Body of a small watch head worn as a link between a wristwatch and its bracelet; 3,000 a year. Datum: middle of the back's outer face; y toward the main watch, z up. Sizes in mm.

- Back: 17.4 square, 1 thick, spigot 15.35 x 0.6, O-ring 15 x 0.5, four M1.2 x 3 screws at x, y = ±6.8.
- Movement: rim 15.3 across, dial seat at z 4.4. Dial: 13.5 x 0.4 on top.
- Bezel: 16.85 across, pressed in, standing at z 4.8.
- Crown tube: 2.23 x 2.5, pressed in along x at z 3.4. Crown: 3.2 across, underside at x 11.3, hub 1.53; a fingernail must get behind it.
- Cross tube: 4 x 19.9, axis at y 11.63, z 3.60. The main watch's lug ends are round, 1.9 in radius about it.
- Spring bar: 18 long, tips 0.8 x 0.9, axis at y -11.55, z 3.7. The link on it has a 1.8 radius.
- Pull 100 N; water 3 bar; sweat; polished steel at both ends.

Sweat, polish and a 100 N pull point to 316 stainless steel. At 3,000 a year a forged blank saves much of the milling.

The two hinge axes lie well below the bezel, so the body is a band arched at 50 mm radius, with a square housing beneath. A stepped bore takes everything in line: 15.4 mm up to the movement's seat, a 13.7 mm throat round the dial, and 16.8 mm for the bezel. A 0.4 mm deep gland squeezes the back's O-ring by 20%.

A neck on the end face cradles a quarter of the cross tube's round, about 56 mm² for brazing, or 1.8 MPa at 100 N. The end face stays 2.2 mm from that axis, 0.3 mm clear of the lugs.

The lug holes are blind, 0.95 mm wide, and slanted 6° so that a drill passes over the opposite lug. The crown's boss ends at x 10.7, which leaves 0.6 mm for a fingernail.

CAD program (FreeCAD, mm):

```python
"""Case."""

import FreeCAD as App
import Part
from FreeCAD import Vector
from math import cos, radians, sin, sqrt

ARCH_R, ARCH_TOP, BAND = 50, 6.2, 2.5  # the band is arched to the wrist
ARCH_Z = ARCH_TOP - ARCH_R
END_ANGLE = 11.2  # both end faces of the body point to the arch's centre
END_SIN, END_COS = sin(radians(END_ANGLE)), cos(radians(END_ANGLE))
BODY_Y, TIP_Y = ARCH_R * END_SIN, -13.3  # half the body's length; tips of the lugs
HEAD_W, TIP_W = 24, 21  # width at the cross tube and at the tips
EDGE_R, NOSE_R, HEEL_R = 0.6, 0.7, 1.2  # edges of the flanks; upper and lower corner of a lug
LUG_GAP = 18  # takes an 18 mm bracelet end and spring bar
TUBE_D = 4
TUBE_L = 19.9
TUBE_OUT = 2.2  # the tube's axis, from the end face
NECK_STEP = 0.25  # ledge that cradles the tube, a step below the top
LIP_T, NECK_L = 3, 1.2  # over the keel's width it reaches further under the tube
KEEL_W = 17.8  # housing under the band
BOSS_W, BOSS_X, NOTCH_D = 3.8, 10.7, 4  # carries the crown tube, and stands back from the crown for a fingernail
BORE_D, THROAT_D = 15.4, 13.7  # stepped bore: the movement's rim bears on the step, and the dial lies free in the throat
BACK_T = 1
GLAND_D = 16.7
GLAND = 0.4
SCREW_D = 1.2
SCREW_SPAN = 13.6
SCREW_DRILL, SCREW_DRILL_L, SCREW_TAP_L = 0.95, 3.3, 2.5
SEAT_Z = 4.4  # the movement's dial seat
STEM_Z = SEAT_Z - 1
DIAL_T = 0.4
BEZEL_D = 16.8
BEZEL_Z = SEAT_Z + DIAL_T
BEZEL_TOP = 6.7
CROWN_L = 1.4
SLEEVE_D = 2.2
SLEEVE_SEAT_L, HUB_FREE = 2, 1.8  # length of the crown tube's seat; width of the passage for the crown's hub
BAR_Y = -11.55
BAR_Z = 3.7
BAR_TIP = 0.9
LUG_HOLE_D, LUG_HOLE_L, LUG_HOLE_SLANT = 0.95, 1, 6  # blind, drilled at a slant over the other lug
DRILL_POINT = 0.3  # of the drill's diameter
NECK_R = ARCH_R - BAND / 2
# planes of the end faces, facing outward
HEAD = App.Placement(
    Vector(0, NECK_R * END_SIN, ARCH_Z + NECK_R * END_COS),
    App.Rotation(Vector(1, 0, 0), -90 - END_ANGLE),
)
FOOT = App.Placement(
    Vector(0, -NECK_R * END_SIN, ARCH_Z + NECK_R * END_COS),
    App.Rotation(Vector(1, 0, 0), 90 + END_ANGLE),
)


def flank(y):
    """Half the band's width at y."""
    return (TIP_W + (HEAD_W - TIP_W) * (y - TIP_Y) / (BODY_Y - TIP_Y)) / 2


def plan_outline():
    """The tapered flanks from above, drawn on past both ends."""
    corners = ((1, TIP_Y - 2), (1, BODY_Y + 2), (-1, BODY_Y + 2), (-1, TIP_Y - 2))
    points = [Vector(side * flank(y), y, 0) for side, y in corners]
    return Part.Face(Part.makePolygon(points + points[:1]))


def side_outline():
    """The band from the right, from the lug's tip to the head."""
    inner_r = ARCH_R - BAND
    tip_top = Vector(0, TIP_Y, ARCH_Z + sqrt(ARCH_R**2 - TIP_Y**2))
    head_top = Vector(0, BODY_Y, ARCH_Z + ARCH_R * END_COS)
    head_low = Vector(0, inner_r * END_SIN, ARCH_Z + inner_r * END_COS)
    tip_low = Vector(0, TIP_Y, ARCH_Z + sqrt(inner_r**2 - TIP_Y**2))
    return Part.Face(Part.Wire([
        Part.Arc(tip_top, Vector(0, 0, ARCH_TOP), head_top).toShape(),
        Part.LineSegment(head_top, head_low).toShape(),
        Part.Arc(head_low, Vector(0, 0, ARCH_TOP - BAND), tip_low).toShape(),
        Part.LineSegment(tip_low, tip_top).toShape(),
    ]))


# arched, tapered band with rounded flanks
case = side_outline().translated(Vector(-HEAD_W, 0, 0)).extrude(Vector(2 * HEAD_W, 0, 0))
for radius, pick in ((HEEL_R, min), (NOSE_R, max)):
    tip = min(case.Faces, key=lambda f: f.CenterOfMass.y)
    case = case.makeFillet(radius, [pick(tip.Edges, key=lambda e: e.CenterOfMass.z)])
case = case.common(plan_outline().extrude(Vector(0, 0, 2 * ARCH_TOP)))
left = min(case.Faces, key=lambda f: f.CenterOfMass.x)
right = max(case.Faces, key=lambda f: f.CenterOfMass.x)
case = case.makeFillet(EDGE_R, left.Edges + right.Edges)

# keel and crown boss
keel = Part.makeBox(KEEL_W, 2 * BODY_Y, SEAT_Z - BACK_T, Vector(-KEEL_W / 2, -BODY_Y, BACK_T))
boss = Part.makeBox(BOSS_X, BOSS_W, SEAT_Z - BACK_T, Vector(0, -BOSS_W / 2, BACK_T))
case = case.fuse(keel.fuse(boss))

# end face, and the neck on it
end = Part.makeBox(HEAD_W, HEAD_W, TUBE_D, Vector(-HEAD_W / 2, -HEAD_W / 2, 0))
end.Placement = HEAD
case = case.cut(end)
for width, thickness in ((TUBE_L, BAND - NECK_STEP), (KEEL_W, LIP_T)):
    neck = Part.makeBox(width, thickness, NECK_L, Vector(-width / 2, NECK_STEP - BAND / 2, 0))
    neck.Placement = HEAD
    case = case.fuse(neck)
tube_start = HEAD.multVec(Vector(-HEAD_W / 2, 0, TUBE_OUT))
case = case.cut(Part.makeCylinder(TUBE_D / 2, HEAD_W, tube_start, Vector(1, 0, 0)))

# gap between the lugs
gap = Part.makeBox(LUG_GAP, LUG_GAP, LUG_GAP, Vector(-LUG_GAP / 2, -LUG_GAP / 2, 0))
gap.Placement = FOOT
case = case.cut(gap)

for d, z0, z1 in ((GLAND_D, BACK_T, BACK_T + GLAND), (BORE_D, BACK_T, SEAT_Z),
                  (THROAT_D, BACK_T, BEZEL_Z), (BEZEL_D, BEZEL_Z, BEZEL_TOP)):
    case = case.cut(Part.makeCylinder(d / 2, z1 - z0, Vector(0, 0, z0)))

# tapped for the back
for d, length in ((SCREW_D, SCREW_TAP_L), (SCREW_DRILL, SCREW_DRILL_L)):
    for x in (-SCREW_SPAN / 2, SCREW_SPAN / 2):
        for y in (-SCREW_SPAN / 2, SCREW_SPAN / 2):
            case = case.cut(Part.makeCylinder(d / 2, length, Vector(x, y, BACK_T)))

# seat of the crown tube
for d, length in ((NOTCH_D, CROWN_L), (SLEEVE_D, -SLEEVE_SEAT_L), (HUB_FREE, -BOSS_X)):
    case = case.cut(
        Part.makeCylinder(d / 2, abs(length), Vector(BOSS_X, 0, STEM_Z), Vector(length, 0, 0))
    )

# for the spring bar
shank = Part.makeCylinder(LUG_HOLE_D / 2, 2 * LUG_HOLE_L, Vector(0, 0, -LUG_HOLE_L - BAR_TIP / 2))
point = Part.makeCone(
    LUG_HOLE_D / 2, 0, DRILL_POINT * LUG_HOLE_D, Vector(0, 0, LUG_HOLE_L - BAR_TIP / 2)
)
drill = shank.fuse(point)
for side in (1, -1):
    case = case.cut(
        drill.rotated(Vector(0, 0, 0), Vector(0, 1, 0), side * (90 + LUG_HOLE_SLANT))
        .translated(Vector(side * (LUG_GAP + BAR_TIP) / 2, BAR_Y, BAR_Z))
    )

result = case.removeSplitter()
Part.show(result)
```
